- Lower valve block of a pump with two chambers, each filled through one valve and emptied through another.
- Datum: middle of the valve face's top edge; x to the right, down, and depth behind that face, in mm.
- Chambers: tube ends 52 across with O-rings enter 12 from above, at x ±30, depth 36.
- Valves: 44 square, at x ±30, 36 down (outlets) and 86 down (inlets). Bodies stand 2.5 deep, diaphragm rims (35 to 39 across) reach 5, poppets shut at 7.5 and lift 2.5. Four M4 studs each, at ±17, pull 840 N in all against a steel plate behind.
- G3/8 fittings, depth 21: supply right, 86 down; delivery left and sample right, 36 down.
- M6 tie rods: x 0, depths 9 and 63.
- Back plate at depth 72.
- Acids, peroxide, ammonia at 60 °C, 2.1 bar, 6 L/min; no metal in the liquid.
- 60 a year.

The block connects two chambers, four valves and three lines with nothing but fluoropolymer in the liquid. It is milled from solid PTFE, 120 × 112 × 72 mm, so every passage is a straight drilling from an outer face.

The passages lie in two planes. Galleries of 10 run across at depth 21, under the valve seats; drillings of 10 come down from the chambers at depth 36. That leaves 5 between them. Each valve's 8 mm side port is set 11.5 above its seat and so passes the gallery with 2.5 of wall.

The supply gallery stops just past the second valve, so it has one opening to seal. The delivery gallery runs right through, and its other end is the sample port.

Seats have a 9 mm bore. A lift of 2.5 opens π × 9 × 2.5 = 71 mm², more than the bore's 64.

PTFE creeps under load, so the studs pass through in 4.5 holes and find their thread in the steel.

The part in build123d (millimetres):

```python
"""Liquid block."""

import math
from build123d import *

G38 = (16.66, 1.337)
CLEAR = {3: 3.4, 4: 4.5, 5: 5.5, 6: 6.6, 8: 8.5}  # clearance holes
WALL = 12
VALVE_W = 44
VALVE_R = 5
VALVE_SCREWS = 34
VALVE_FOOT = -2.5  # floor of the recess that the cylinder stands in
TONGUE = (35, 39)
TONGUE_Z = (-5, 1)
CAVITY_D, CAVITY_Z, SEAT_D, SEAT_Z, SEAT_BORE = 32, -9.5, 13, -7.5, 9
SIDE_PORT, SIDE_OFFSET = 8, 11.5
LEAD_IN = 1.5
BLOCK_W, BLOCK_H, BLOCK_T = 120, 112, 72
COLUMN_X, ROW_NEAR, ROW_FAR = 30, 36, 86  # valves, from the chamber face
GALLERY_D, GALLERY_DEPTH, PORT_THREAD = 10, 21, 12
INLET_GALLERY = BLOCK_W / 2 + COLUMN_X + GALLERY_D / 2  # blind, just past the second valve
CHAMBER_D = 52
CHAMBER_SOCKET = 12
ROD_DEPTHS = (9, 63)
DOWN = (Align.CENTER, Align.CENTER, Align.MAX)


def rear(x, z, y):
    return Plane((x, y, z), (-1, 0, 0), (0, 1, 0)).location


def left(y, z, x):
    return Plane((x, y, z), (0, -1, 0), (-1, 0, 0)).location


def right(y, z, x):
    return Plane((x, y, z), (0, 1, 0), (1, 0, 0)).location


def corners(across, up, at=(0, 0)):
    return [(at[0] + i * across / 2, at[1] + j * up / 2) for i in (-1, 1) for j in (-1, 1)]


def valve_screws(seats):
    return [screw for seat in seats for screw in corners(VALVE_SCREWS, VALVE_SCREWS, seat)]


BLOCK_SEATS = [(side * COLUMN_X, -row) for side in (-1, 1) for row in (ROW_NEAR, ROW_FAR)]
METER_SEATS = [(side * COLUMN_X, 0) for side in (-1, 1)]


def drill(face, places, d, depth=WALL):
    with Locations(*[face * Pos(*place) for place in places]):
        Cylinder(d / 2, depth, align=DOWN, mode=Mode.SUBTRACT)


def core(thread):
    """The stock drill for a thread's core hole."""
    d = thread[0] - thread[1]
    return round(d, 1) if d < 13 else round(2 * d) / 2


def tap(face, places, thread, depth):
    """Blind threads, with the core hole two pitches deeper or a little more."""
    drill(face, places, thread[0], depth)
    drill(face, places, core(thread), depth + math.ceil(2 * thread[1]))


def turned(outline, at=Location(), mode=Mode.ADD):
    """A closed outline of (diameter, z), revolved about the z axis of at."""
    with BuildSketch(at * Plane.XZ.location) as section:
        with BuildLine():
            Polyline(*[(d / 2, z) for d, z in outline], close=True)
        make_face()
    revolve(section.sketch, Axis(at), mode=mode)


def groove(d0, d1, z, width, at=Location()):
    turned([(d0, z - width / 2), (d1, z - width / 2), (d1, z + width / 2), (d0, z + width / 2)], at, Mode.SUBTRACT)


def lead_in(d, depth, at):
    """A cone of 30 degrees at the mouth of a bore that a seal is pushed into. The mouth looks along the z axis of at."""
    turned([(0, 0), (d + 2 * depth * math.tan(math.radians(30)), 0), (d, -depth), (0, -depth)], at, Mode.SUBTRACT)


def block(across, up, z0, z1, at=(0, 0), radius=0, mode=Mode.ADD):
    with BuildSketch(Pos(*at, z0)) as outline:
        RectangleRounded(across, up, radius) if radius else Rectangle(across, up)
    extrude(outline.sketch, amount=z1 - z0, mode=mode)


def valve_seats(places):
    """Cavity, seat, sealing groove and stud holes of each valve."""
    drill(Location(), places, CAVITY_D, -SEAT_Z)
    for place in places:
        block(VALVE_W + 0.2, VALVE_W + 0.2, VALVE_FOOT, 0, place, VALVE_R + 0.1, Mode.SUBTRACT)  # locates the cylinder
        groove(*TONGUE, (VALVE_FOOT + TONGUE_Z[0]) / 2, VALVE_FOOT - TONGUE_Z[0], Pos(*place))
        groove(SEAT_D, CAVITY_D, (SEAT_Z + CAVITY_Z) / 2, SEAT_Z - CAVITY_Z, Pos(*place))
    drill(Location(), valve_screws(places), CLEAR[4], BLOCK_T)


def valve_ports(places, toward):
    """Each seat's bore leads to a gallery, and its side port, offset along y, to an upright drilling."""
    drill(Location(), places, SEAT_BORE, GALLERY_DEPTH - 1)
    drill(Pos(0, toward * SIDE_OFFSET), places, SIDE_PORT, BLOCK_T / 2 - 1)


def gallery(side, width, y, length):
    """A drilling along x from a G3/8 port in one end of a block."""
    end = (right if side > 0 else left)(y, -GALLERY_DEPTH, side * width / 2)
    drill(end, [(0, 0)], GALLERY_D, length)
    tap(end, [(0, 0)], G38, PORT_THREAD)


def engine_block(drilling):
    """Four seats in the face at z = 0, and two chamber sockets in the face at y = 0."""
    block(BLOCK_W, BLOCK_H, -BLOCK_T, 0, (0, -BLOCK_H / 2))
    valve_seats(BLOCK_SEATS)
    valve_ports(BLOCK_SEATS, 1)
    chambers = rear(0, -BLOCK_T / 2, 0)
    drill(chambers, METER_SEATS, CHAMBER_D, CHAMBER_SOCKET)
    for place in METER_SEATS:
        lead_in(CHAMBER_D, LEAD_IN, chambers * Pos(*place))
    drill(chambers, METER_SEATS, GALLERY_D, drilling)
    for depth in ROD_DEPTHS:
        drill(rear(0, -depth, 0), [(0, 0)], CLEAR[6], BLOCK_H)


with BuildPart() as part:
    engine_block(ROW_FAR - SIDE_OFFSET + GALLERY_D / 2)
    gallery(1, BLOCK_W, -ROW_FAR, INLET_GALLERY)
    gallery(-1, BLOCK_W, -ROW_NEAR, BLOCK_W)  # outlet
    gallery(1, BLOCK_W, -ROW_NEAR, PORT_THREAD)  # sample port

result = part.part
```
